The lift gearbox of a door loader rides on its shaft. An arm with a rubber bush keeps it from turning, and this piece anchors the bush to the mast.

Datum: the bush's axis, level and square to the mast's outer face.

- The mast face is 100 mm wide, centred on the axis, with a 4 mm wall. Its corners are rounded to 8 mm, so the middle 84 mm is flat.
- The bush's inner sleeve is 24 mm long and takes an M12 × 40 bolt. Its near end lies 40 mm out from the mast face.
- Keep clear of a bearing plate 62 mm above the axis and of a screw access hole whose edge is 37 mm below it.
- Load: 1.9 kN level across the mast, at the middle of the bush, with every lift.
- Dusty workshop. One per machine, 30 a year.

What worries me is the mast's 4 mm wall. The load acts 40 + 12 = 52 mm out from it, so it twists the anchor with 1.9 × 52 = 99 N m. A round boss would pry on a small patch. A block 80 mm long across the mast spreads that couple into about 1.2 kN at each end, close to the mast's stiff corners, and leaves 2 mm of flat face at each side. A 4 mm fillet weld there runs 2 mm on to the rounding, which has fallen away by only 0.3 mm at that point.

It is sawn from S235 bar, 80 × 30 mm and 40 mm thick, which brings its face to the bush. A height of 30 mm stays clear of the bearing plate and the access hole.

The bolt has 16 mm left beyond the sleeve. I tap M12 to 22 mm, and the drill stops about 13 mm short of the mast.

The model, in CadQuery:

```python
"""Torque block. Z is the bush's axis and points away from the mast; z = 0 is the face that meets the bush, and X lies level across the mast."""

import cadquery as cq

PITCH = {4: 0.7, 5: 0.8, 6: 1, 8: 1.25, 10: 1.5, 12: 1.75}
TAP_DRILL = {4: 3.3, 5: 4.2, 6: 5, 8: 6.8, 10: 8.5, 12: 10.2}
TORQUE_BLOCK = (80, 30, 40)


def tapped(body, d, deep):
    """Blind thread from the top face, in the middle."""
    body = body.faces(">Z").workplane(origin=(0, 0, 0)).hole(d, deep)
    return body.faces(">Z").workplane(origin=(0, 0, 0)).hole(TAP_DRILL[d], deep + 3 * PITCH[d])


long, high, thick = TORQUE_BLOCK
part = cq.Workplane("XY").rect(long, high).extrude(-thick)
part = tapped(part, 12, 22)

result = part
```
